Spilled drinks must not run down the mast of our serving robot into the electronics. The mast comes up through an opening in a recessed panel; close that opening.

All positions are from the mast's axis. The opening has a raised rim, 46 × 22 mm inside and 51 × 27 mm outside, the long side across the robot, with its top at z = 300. The mast is a 20 mm square profile. Each face has a groove that is 6.2 mm wide at the mouth, 11 mm wide inside and about 6 mm deep. Leads rise in the side grooves: 4.5 mm thick at 6.3 and 3 mm thick at 10.3 to the right, 3 mm thick at 7.2 to the left. They already carry their plugs when this part goes on. A tube round the mast starts at z = 304.

For service the tube comes off and the panel is raised 165 mm along the mast. Ten a year.

Water would follow the mast's grooves, so a plain square hole is not enough. The seal has to fill the grooves and close round the leads.

I cut it from self-adhesive closed-cell foam, 3 mm thick, which fits under the tube and leaves 1 mm. Outside it is 51 × 27 mm, so it sticks on the full width of the rim.

Its opening follows the profile's outline, grooves included, and is 0.3 mm smaller all round, so the foam presses on the metal. Tongues of foam reach into all four grooves. In the side grooves they have holes of the leads' own diameters.

The plugs can't pass such holes. A cut at the rear, through the middle of the tongue there and out to the edge, lets the seal open and go round the mast. It doesn't reach the leads' holes, so the foam between these and the opening must be cut with a knife as the seal goes on. A little water could seep through the cuts.

The rear cut is a plain knife cut that takes out no foam, so the program only notes its place. A slit 0.4 mm wide would leak: behind the mast nothing squeezes it shut, and it would lie over the 1 mm space between mast and rim. The cut's edges are pushed together as the seal is stuck down.

The part in CadQuery (millimetres):

```python
"""Mast seal. The mast's axis is z, +x is right and +y is the rear; the underside, at z = 0 here, lies on the rim at z = 300."""

import math
import cadquery as cq

SLOT_SEAL_T = 3
SLOT_SEAL_GRIP = 0.3
WELL_R = 2
MAST_PASS, UPSTAND_T = (46, 22), 2.5  # an upstand keeps spills from the mast's opening, which passes the leads' plugs
BAR, BAR_R, GROOVE, LIP, POCKET, CORE, WEB = 20, 1.5, 6.2, 1.6, 11, 7.8, 1.5
MAST_LEADS = {"HDMI": (6.3, 4.5), "USB": (10.3, 3), "camera": (-7.2, 3)}  # in the mast's side grooves: place, diameter


def profile_groove():
    """One groove of the profile, open toward +x."""
    face, lip, floor, slant = BAR / 2, BAR / 2 - LIP, CORE / 2, round(WEB / math.sqrt(2), 2)
    half = [(face, GROOVE / 2), (lip, GROOVE / 2), (lip, POCKET / 2), (POCKET / 2 + slant, POCKET / 2), (floor, floor - slant)]
    return [(x, -y) for x, y in half] + half[::-1]


def profile_outline():
    """The profile's outline, with sharp outer corners."""
    side = profile_groove() + [(BAR / 2, BAR / 2)]
    points = []
    for _ in range(4):
        points += side
        side = [(-y, x) for x, y in side]
    return points


UPSTAND = [size + 2 * UPSTAND_T for size in MAST_PASS]
size = UPSTAND
radius = WELL_R + UPSTAND_T
leads = MAST_LEADS.values()

opening = (
    cq.Workplane("XY")
    .polyline(profile_outline())
    .close()
    .offset2D(-SLOT_SEAL_GRIP)
    .extrude(SLOT_SEAL_T)
    .edges(">(1,1,0) or <(1,1,0) or >(1,-1,0) or <(1,-1,0)")
    .fillet(BAR_R - SLOT_SEAL_GRIP)
)

seal = cq.Workplane("XY").rect(*size).extrude(SLOT_SEAL_T).edges("|Z").fillet(radius).cut(opening)
for x, d in leads:
    seal = seal.cut(cq.Workplane("XY").center(x, 0).circle(d / 2).extrude(SLOT_SEAL_T))
# it opens at the rear to go round them: a knife cut at x = 0, from the opening to the rear edge, takes out no foam and isn't drawn

result = seal
```
